- Closes the top of a robot's antenna mast and gives the radio whip its foot.
- Mast: 40 × 40 mm slotted aluminium profile, its centre hole tapped M8, 18 mm deep.
- Whip: 256 mm tall, 36 g, on a magnet 25 mm across within a 30 mm base. It stands on the mast's axis and needs a flat face.
- The whip must come off by hand before the robot goes into its van, and should give way when it strikes a door frame.
- Outdoors, in rain and hosing.
- 40 a year.

The magnet decides the material: aluminium or stainless 304 wouldn't hold it, so the cap is mild steel, powder coated against rust.

One M8 countersunk screw in the mast's centre hole holds it. The whip stands right on top of that screw, so the head has to lie flush. The head is also steel and fills the middle of the face under the magnet. The plate is 7.94 mm thick. The countersink takes under 5 mm of that and leaves solid metal below, and an M8 × 20 screw still enters the mast by 12 mm.

The outline is 42 mm square with 3 mm corners, so it covers the profile's end with 1 mm to spare all round. It is laser cut, and the hole is countersunk in a drill jig.

The model, in CadQuery:

```python
"""Mast cap."""

import cadquery as cq

T8 = 7.94
CLEARANCE = {3: 3.4, 4: 4.5, 5: 5.5, 6: 6.6, 8: 9}
SUNK_HEAD = 2.24  # ISO 10642 head over thread diameter

result = (
    cq.Workplane("XY")
    .rect(42, 42)
    .extrude(T8)
    .edges("|Z")
    .fillet(3)
    .faces(">Z")
    .workplane(origin=(0, 0, T8))
    .cskHole(CLEARANCE[8], SUNK_HEAD * 8, 90)
)
```
